- Closes the front of a stepper motor, carries its front bearing and bolts the motor to a machine panel. 10,000 a year.
- Datum: mounting face, on the shaft axis.
- Panel: 85 mm square place, 60 H8 centring bore, four M6 screws on a 70 mm square, put in from behind.
- Stator: front face 14.5 mm behind the datum, bore ground to 50 H7. The rotor runs in it with 0.1 mm of air and starts 18.1 mm behind the datum.
- Coil heads: between radii 26.6 and 38.4 mm, standing 8.5 mm forward of the stator.
- Bearing: 35 mm outside, 11 mm wide, from 14.5 to 3.5 mm behind the datum; inner ring 21.4 mm across. The 12 mm shaft passes through.
- Four M4 tie screws at ±22.5, ±37.5 mm; their heads, 7 mm across and 2.6 mm high, stay below the mounting face.
- Loads: 132 N radial at the bearing, 225 N forward (175 N of pull and 50 N of bearing preload), 4.2 N m of reaction. The shaft exit is IP41.

The 0.1 mm air gap decides this part. Bearing seat and stator location must be true to each other, so I turn both in one set-up: a 35 H7 seat inside a 50 h7 spigot that enters the stator's bore by 3 mm, true within 0.025 mm.

The body is die-cast A380, which gives the coil pocket and the outline without milling. The pocket is 10 mm deep, 1.5 mm more than the coil heads need, and leaves a floor of at least 4.1 mm. Six cored slots between seat and spigot keep that thick ring from becoming a lump of slow-cooling metal.

The 225 N goes into a shoulder open to 27 mm, which touches only the bearing's outer ring. The shaft hole is 12.5 mm, a gap of 0.25 mm a side.

In front, a 60 h8 collar stands 2 mm high, with a 0.4 mm relief round it to clear the edge of the panel's bore. The flange is 10 mm thick; behind it the corners are recessed to 7 mm radius for the M6 heads. Counterbores 4 mm deep sink the tie screws.

The model, in CadQuery:

```python
"""Front shield."""

from math import cos, radians, sin, sqrt, tan
import cadquery as cq

FRAME = 85
FLANGE_T, FLANGE_R = 10, 6
MOUNT_PITCH, MOUNT_D = 70, 6.5  # 85 mm stepper flange: four M6 screws on a 99 mm circle
COLLAR_D, COLLAR_H = 60, 2  # centring collar 60 h8
RELIEF_D, RELIEF_DEPTH = 74, 0.4
FLUTE_R, FLUTE_FLARE, EDGE_R = 7, 12, 2.5  # corner recesses that clear the mounting screws
FRONT_L = 14.5
TIE_X, TIE_Y = 22.5, 37.5
TIE_BORE_D, TIE_BORE_DEPTH = 7.5, 4
M4_CLEAR = 4.5
COLLAR_PLAY = 0.02
LEAD_IN = 0.5
UNDERCUT = 0.2
DRAFT, CORE_DRAFT, STOCK, CAST_R, ROOT_R, WALL = 1, 3, 0.5, 1, 0.8, 3
POCKET_R = 39  # room for the coil heads
FRONT_POCKET = 10
BOSS_R, BOSS_DRAFT, SEAT_DRAFT = 25.3, 1.5, 2.5
SPIGOT_H, SPIGOT_PLAY = 3, 0.01  # the bearing boss ends in a full ring, 50 h7, that centres on all 48 teeth of the stator's bore
CORING_R, CORING_W, CORING_ARC, CORING_DEPTH = 21.3, 3.5, 42, 9.5  # six slots between bearing seat and spigot keep the walls even
SHOULDER_R, SHOULDER_H = 14, 1.5  # the shoulder meets the outer ring only
SHAFT_HOLE_D = 12.5
BORE_D = 50
POLES = 6
BEARING_D = 35
BEARING_W = 11
SEAT_D = BEARING_D + 0.01


def lean(length, angle):
    return length * tan(radians(angle))


def rounded_polygon(*corners):
    """A polygon sketch; each corner is (x, y) or (x, y, fillet radius)."""
    sketch = cq.Sketch().polygon([c[:2] for c in (*corners, corners[0])])
    for x, y, radius in (c for c in corners if len(c) == 3):
        sketch = sketch.reset().vertices(cq.selectors.NearestToPointSelector((x, y, 0))).fillet(radius)
    return sketch.reset()


def section(*corners):
    """Half section revolved about z; each corner is (radius, z) or (radius, z, fillet radius)."""
    return cq.Workplane("XZ").placeSketch(rounded_polygon(*corners)).revolve(360, (0, 0, 0), (0, 1, 0))


def rounded_outline(*quarter):
    """An outline mirrored about both axes, from the corners (x, y, radius) of its first quarter."""
    corners = [(sx * x, sy * y, r) for sx, sy in ((1, 1), (-1, 1), (-1, -1), (1, -1)) for x, y, r in quarter[::sx * sy]]
    return rounded_polygon(*corners)


def flute_corners(inset):
    half, flute = FRAME / 2 - inset, FLUTE_R + inset
    apex = MOUNT_PITCH / 2 - flute / sin(radians(45 + FLUTE_FLARE)) / sqrt(2)
    edge = apex - lean(half - apex, FLUTE_FLARE)
    return (half, edge, EDGE_R), (apex, apex, flute), (edge, half, EDGE_R)


def body_outline(inset=0):
    """The fluted square behind the flange, the same outline as the stator's."""
    return rounded_outline(*flute_corners(inset))


def pocket_outline():
    """A shield's pocket: round beside the tie screws, and cored out into the four free lobes."""
    diagonal, aside = POCKET_R / sqrt(2), WALL / sqrt(2)
    return rounded_outline(flute_corners(FRAME / 2 - POCKET_R)[0], (diagonal + aside, diagonal - aside, FLUTE_R), (lean(POCKET_R, 22.5), POCKET_R, POCKET_R - WALL))


def coil_pocket(depth):
    """The die's core for a shield's inner side: the room for the coil heads, round the bearing boss. The stator's face is z = 0."""
    boss = section((0, -depth), (BOSS_R + lean(depth + SPIGOT_H, BOSS_DRAFT), -depth), (BOSS_R, SPIGOT_H), (0, SPIGOT_H))
    pocket = (
        cq.Workplane("XY", origin=(0, 0, STOCK))
        .placeSketch(pocket_outline())
        .extrude(-(depth + STOCK), taper=CORE_DRAFT)
        .cut(boss)
        .faces("<Z").edges().fillet(ROOT_R)
    )
    return pocket, boss


def coring_outline(width, z):
    """A slot of the given width along the coring arc, at height z."""
    c, s = cos(radians(CORING_ARC / 2)), sin(radians(CORING_ARC / 2))
    end_r = width / 2
    inner, outer = CORING_R - end_r, CORING_R + end_r
    tip_x, tip_y = CORING_R * c - end_r * s, CORING_R * s + end_r * c
    return (
        cq.Workplane("XY", origin=(0, 0, z))
        .moveTo(outer * c, -outer * s)
        .threePointArc((outer, 0), (outer * c, outer * s))
        .threePointArc((tip_x, tip_y), (inner * c, inner * s))
        .threePointArc((inner, 0), (inner * c, -inner * s))
        .threePointArc((tip_x, -tip_y), (outer * c, -outer * s))
        .close()
        .val()
    )


def boss_coring(depth=CORING_DEPTH):
    """The die's six blades between bearing seat and spigot; a rib stays under each pole."""
    mouth = coring_outline(CORING_W, SPIGOT_H)
    floor = coring_outline(CORING_W - 2 * lean(depth, CORE_DRAFT), SPIGOT_H - depth)
    blade = cq.Workplane(obj=cq.Solid.makeLoft([mouth, floor])).faces("<Z").edges().fillet(ROOT_R)
    blades = [blade.rotate((0, 0, 0), (0, 0, 1), (i + 0.5) * 360 / POLES).val() for i in range(POLES)]
    return cq.Workplane(obj=cq.Compound.makeCompound(blades))


def bearing_core(bores, floor_r):
    """The cored hole for bores of (diameter, depth under the stator's face), relieved inside floor_r."""
    corners, top = [(0, SPIGOT_H)], SPIGOT_H
    for d, depth in bores:
        mouth, floor = (d - STOCK) / 2, STOCK - depth
        corners += [(mouth, top), (mouth - lean(top - floor, SEAT_DRAFT), floor, ROOT_R)]
        top = floor
    return section(*corners, (floor_r, top), (floor_r - SHOULDER_H, -depth - SHOULDER_H, CAST_R), (0, -depth - SHOULDER_H))


def seat_cut(bores):
    """What is turned off a shield's inner side: stator face, spigot, and bores of (diameter, depth)."""
    spigot, seat = (BORE_D - SPIGOT_PLAY) / 2, SEAT_D / 2
    corners, top = [], SPIGOT_H - LEAD_IN
    for d, depth in bores:
        corners, top = [(d / 2, -depth), (d / 2, top), *corners], -depth
    return section((0, top), *corners, (seat + LEAD_IN, SPIGOT_H), (spigot - LEAD_IN, SPIGOT_H),
                   (spigot, SPIGOT_H - LEAD_IN), (spigot, -UNDERCUT), (spigot + 2, -UNDERCUT), (spigot + 5, 0), (FRAME, 0), (FRAME, 2 * SPIGOT_H), (0, 2 * SPIGOT_H))


FRONT_SEAT = cq.Location(cq.Vector(0, 0, -FRONT_L), cq.Vector(0, 1, 0), 180)
FRONT_BORES = [(SEAT_D, BEARING_W)]


def front_casting():
    pocket, boss = coil_pocket(FRONT_POCKET)
    flange = (
        cq.Workplane("XY", origin=(0, 0, -FLANGE_T))
        .placeSketch(cq.Sketch().rect(FRAME, FRAME).vertices().fillet(FLANGE_R).reset())
        .extrude(FLANGE_T + STOCK, taper=DRAFT)
    )
    body = (
        cq.Workplane("XY", origin=(0, 0, -FLANGE_T))
        .placeSketch(body_outline())
        .extrude(-(FRONT_L - FLANGE_T + STOCK), taper=DRAFT)
    )
    rim = cq.Workplane("XY").circle(COLLAR_D / 2 + STOCK).extrude(COLLAR_H, taper=CORE_DRAFT)
    return (
        flange.union(body)
        .union(rim)
        .cut(pocket.val().moved(FRONT_SEAT))
        .union(boss.val().moved(FRONT_SEAT))
        .cut(boss_coring().val().moved(FRONT_SEAT))
        .cut(bearing_core(FRONT_BORES, SHOULDER_R).val().moved(FRONT_SEAT))
    )


collar = (COLLAR_D - COLLAR_PLAY) / 2
shield = (
    front_casting()
    .cut(seat_cut(FRONT_BORES).val().moved(FRONT_SEAT))
    .cut(section((collar - LEAD_IN, COLLAR_H), (collar, COLLAR_H - LEAD_IN), (collar, -RELIEF_DEPTH), (RELIEF_D / 2, -RELIEF_DEPTH),
                 (RELIEF_D / 2, 0), (FRAME, 0), (FRAME, COLLAR_H)))
    .copyWorkplane(cq.Workplane("XY", origin=(0, 0, COLLAR_H)))
    .pushPoints([(0, 0)])
    .hole(SHAFT_HOLE_D)
    .rarray(MOUNT_PITCH, MOUNT_PITCH, 2, 2)
    .hole(MOUNT_D)
    .copyWorkplane(cq.Workplane("XY"))
    .rarray(2 * TIE_X, 2 * TIE_Y, 2, 2)
    .cboreHole(M4_CLEAR, TIE_BORE_D, TIE_BORE_DEPTH)
)

result = shield
```
